- The blade of a powered knife is steered about a vertical axis, but the tool's case must not turn with it. This part ties the case to a fixed rod.
- Datum: the steering axis, x = y = 0; z = 0 at the case's two threads.
- Case: a flat at y = 22, about 19 mm wide, with M3 threads at x ±5, right through its wall, which is 5.7 mm thick there.
- Rod: vertical, 6 mm in diameter, at x -26, y 31. It ends at z = 19.
- The tool drops in from above, over the rod, and must then be locked to it without play.
- Room: a motor's flange above z = 9.5, a sheet shield behind y = 41.9, and before that a fixed cover with its front at y = 39.5, which the tool passes as it rides up and down.
- Load: if the case's bearings seize, the steering drive's 2.8 N m peak comes through here.
- 200 a year.

The rod stands 40.5 mm from the axis, so 2.8 N m becomes 69 N on it. That suits a small milled 6061 block, 43 x 15 x 10 mm, anodised.

A vertical 6.1 mm hole slides down over the rod as the tool goes in. An M3 set screw from the block's end then presses on the rod and takes up the 0.1 mm, which would otherwise rattle.

The 69 N acts about 24 mm from the middle of the two fixing screws and tries to pry the block off the flat. The screw nearer the rod sees about 130 N, which an M3 holds easily.

These screws come from behind, with heads sunk 8 mm. A 12 mm screw then reaches 5 mm into the case, and no head stands out toward the shield. The block's back is 2.5 mm clear of the cover and 4.9 mm of the shield, and its top 4.5 mm below the motor's flange.

CAD program (OpenSCAD, mm):

```openscad
// Stay lug.
// Reaches from the case's back to the stay rod. The case's threads, the brief's z = 0, are at z = 131 here.

$fn = 96;
eps = 0.01;

CLEAR = 3.4;  // M3
HEAD = 5.5;

STAY = [-26, 31];
CASE_FLAT = 22;
LUG_Z = 126;
LUG_H = 10;
LUG_BACK = 37;
LUG_SINK = 8;
LUG_SCREWS = [-5, 5];

end = STAY[0] - 7;

// Drills along -y from the lug's back.
module counterbore(through, depth) {
    rotate([90, 0, 0]) {
        translate([0, 0, -eps]) cylinder(d = CLEAR, h = through + 2 * eps);
        translate([0, 0, -eps]) cylinder(d = HEAD + 1, h = depth + eps);
    }
}

module stay_lug() {
    difference() {
        translate([end, CASE_FLAT, LUG_Z])
            cube([10 - end, LUG_BACK - CASE_FLAT, LUG_H]);

        // stay rod
        translate([STAY[0], STAY[1], LUG_Z - eps])
            cylinder(d = 6.1, h = LUG_H + 2 * eps);

        // screws to the case
        for (x = LUG_SCREWS)
            translate([x, LUG_BACK, LUG_Z + LUG_H / 2])
                counterbore(LUG_BACK - CASE_FLAT, LUG_SINK);

        // cross hole from the end into the rod's hole
        translate([end - eps, STAY[1], LUG_Z + LUG_H / 2])
            rotate([0, 90, 0])
                cylinder(d = 3, h = STAY[0] - end + eps);
    }
}

stay_lug();
```
